A lifting fork hangs from a short welded arm, and the arm needs cross ribs. The arm has a bottom plate and a top plate, both 200 mm wide, with 342 mm clear between them. Along its middle stands one upright web, 8 mm thick, which may be slotted from its top edge to half its height. Four ribs cross it at 400, 600, 803 and 997 mm from the spreader's centre. The last two stand exactly over the walls of the fork's leg, a tube 160 mm wide welded beneath the bottom plate. With 10 kN on the fork, 713 mm from the leg's centre, one of those walls pulls with 42 kN and the other pushes with 32 kN. Thousands of lifts a month. We need 240 a year.

The rib takes the leg's force from a line 160 mm wide and hands it to the central web. It fills the full 342 mm height and is 190 mm wide, leaving 5 mm of each plate free for the fillet welds.

At 6 mm thick, the lower edge sees 42,000 / ((160 - 8.2) x 6) = 46 N/mm². Shear beside the web is 21,000 / (342 x 6) = 10 N/mm².

Rib and web are halved together. The rib's slot is 8.2 mm wide and 171.5 mm deep from below, so it drops over the slotted web and stands square by itself for welding. Two half ribs would double the count and need a jig to line up.

All four places get the same rib. It is a flat S355 blank from the laser, with no further work before welding.

The model, in CadQuery:

```python
"""Arm rib."""

import cadquery as cq

SPREADER_H = 350  # outer height
ARM_TOP_T = 8
ARM_WEB_W, ARM_WEB_T = SPREADER_H - ARM_TOP_T, 8
ARM_RIB_L, ARM_RIB_W, ARM_RIB_T = 190, ARM_WEB_W, 6
STANDING = (True, False, True)

slot = cq.Workplane("XY").box(ARM_WEB_T + 0.2, ARM_RIB_W + 1, ARM_RIB_T)
rib = (
    cq.Workplane("XY")
    .box(ARM_RIB_L, ARM_RIB_W, ARM_RIB_T, centered=STANDING)
    .cut(slot)
)

result = rib
```
